Your part turns a pulsing flow into the jet of a party toy. It sits at the top of the robot's head, 117 mm above the table, aimed 10 degrees upward, and should reach 0.5 m. The pump gives 0.48 mL/s on average and 1.5 mL/s at the peak of each stroke.

Datum: a plane across the jet's axis, forward positive. An O-ring, 3.5 mm bore and 1.5 mm cord, must be held from 0 to +2.1 in a 6 mm bore of the front shell; a 3.8 mm hole leads on to the outside, which lies about 5.4 mm forward. The front shell comes on last, straight from the front. Behind, an ABS pin of the rear shell points forward on the axis, 2.4 mm thick and 3.6 mm long from -12, with a 0.3 mm flat on top. The eye of the filler cap's strap, 1.4 mm thick, lies on the same pin just behind -12, and your part's rear end keeps it there. A silicone hose of 2.5 mm bore comes from below, 4.6 mm behind the datum, and is held by a clip of 0.6 mm spring wire.

A finger on the jet raises the pressure to 5 bar. 100,000 a year.

Speed decides the jet's size. At 0.6 mm the mean speed while water flows is 0.96 / 0.283 = 3.4 m/s, which carries about 0.75 m. The way narrows to it over a 1.4 mm cone, and the jet itself is 0.6 mm long.

The body is a 4.8 mm tube in ABS, which can be cemented to the ABS pin. Its main bore runs right through, so one straight core pin forms it, and the shell's pin plugs the rear end. The elbow's bore needs a second core. A flat in the socket keeps the elbow pointing down. At 5 bar the plug is pushed with 2.5 N, on some 27 mm² of cement.

In front, a 3.6 mm nose squeezes the O-ring by 20% in its bore, and dribble cannot run back inside. Its tapered tip finds the hole as the shell closes. A 6.8 mm flange backs the ring.

The elbow ends in a 3 mm spigot with a 3.3 mm barb for the hose. The clip grips on the plain 2.2 mm above the barb.

CAD program (build123d, mm):

```python
"""Nozzle. Its Z points along the jet from the flange's seat, and its X up"""

import math
from build123d import *

DRAFT = 0.6
FIT = 0.1  # between pieces that lie on each other
LEAD_IN = 0.3
TETHER_T = 1.4  # the filler cap's strap, whose eye lies on the pin behind the nozzle
CEMENT = 0.05  # room for solvent cement or glue
SPIGOT_D, SPIGOT_L, SPIGOT_BORE, BARB_D = 3, 5, 1.2, 3.3  # for silicone tube of 2.5 mm bore
NOSE_D = 3.6
NOSE_L = 5.6
NOZZLE_FLANGE_D = 6.8
NOZZLE_FLANGE_T = 1.2
NOZZLE_D, NOZZLE_L, NOZZLE_BORE, ELBOW_AT, ELBOW_L = 4.8, 12, 1.8, 4.6, 3  # its body, behind the seat
NOZZLE_PIN_D = 2.4
NOZZLE_PIN_L = 3.6
NOZZLE_PIN_FLAT = 0.3
JET_D, JET_L, JET_CONE_L = 0.6, 0.6, 1.4


def slope(degrees):
    return math.tan(math.radians(degrees))


def post(start, end, d, draft=DRAFT):
    """A round post or hole that is d across at its start and widens towards its end."""
    way = Vector(end) - Vector(start)
    plane = Plane(start, z_dir=way)
    if not draft:
        return Solid.make_cylinder(d / 2, way.length, plane)
    return Solid.make_cone(d / 2, d / 2 + way.length * slope(draft), way.length, plane)


def nozzle_pin(grow):
    """The pin that plugs the nozzle from behind, or its socket, in the nozzle's frame; a flat keeps the elbow upright."""
    r, root, tip = NOZZLE_PIN_D / 2 + grow, -NOZZLE_L - TETHER_T, NOZZLE_PIN_L - NOZZLE_L + 8 * grow
    with BuildPart() as pin:
        with BuildSketch(Plane.XZ):
            Polygon((0, root), (r, root), (r - 0.04, tip - 0.6), (r - LEAD_IN - FIT, tip), (0, tip), align=None)
        revolve(axis=Axis.Z)
        split(bisect_by=Plane((r - NOZZLE_PIN_FLAT, 0, root), z_dir=Vector(1, 0, 0).rotate(Axis.Y, -DRAFT)), keep=Keep.BOTTOM)
    return pin.part


def spigot(start, way):
    """A barbed spigot for the hose, without its bore."""
    with BuildPart() as barb:
        with BuildSketch(Plane.XZ):
            Polygon((0, 0), (SPIGOT_D / 2, 0), (SPIGOT_D / 2, SPIGOT_L - 2.8), (BARB_D / 2, SPIGOT_L - 2.2), (SPIGOT_D / 2 - 0.1, SPIGOT_L), (0, SPIGOT_L), align=None)
        revolve(axis=Axis.Z)
    return Location(Plane(start, z_dir=way)) * barb.part


def nozzle_bore():
    """The water's way along the nozzle, which narrows to the jet."""
    throat = NOSE_L - JET_L
    with BuildPart() as bore:
        with BuildSketch(Plane.XZ):
            Polygon((0, -NOZZLE_L), (NOZZLE_BORE / 2, -NOZZLE_L), (NOZZLE_BORE / 2 - 0.2, throat - JET_CONE_L), (JET_D / 2, throat), (JET_D / 2, NOSE_L), (0, NOSE_L), align=None)
        revolve(axis=Axis.Z)
        add(nozzle_pin(CEMENT))
    return bore.part


def elbow_bore():
    return post((-ELBOW_L - SPIGOT_L, 0, -ELBOW_AT), (0, 0, -ELBOW_AT), SPIGOT_BORE, -DRAFT)


r, nose, flange = NOZZLE_D / 2, NOSE_D / 2, NOZZLE_FLANGE_D / 2
with BuildPart() as nozzle:
    with BuildSketch(Plane.XZ):
        Polygon((0, -NOZZLE_L), (r, -NOZZLE_L), (r, -NOZZLE_FLANGE_T), (flange, -NOZZLE_FLANGE_T), (flange, 0), (nose, 0), (nose, NOSE_L - 0.8), (nose - 0.5, NOSE_L), (0, NOSE_L), align=None)
    revolve(axis=Axis.Z)
    add([post((0, 0, -ELBOW_AT), (-ELBOW_L, 0, -ELBOW_AT), NOZZLE_D - 0.8, 0), spigot((-ELBOW_L, 0, -ELBOW_AT), (-1, 0, 0))])
    add([nozzle_bore(), elbow_bore()], mode=Mode.SUBTRACT)

result = nozzle.part
```
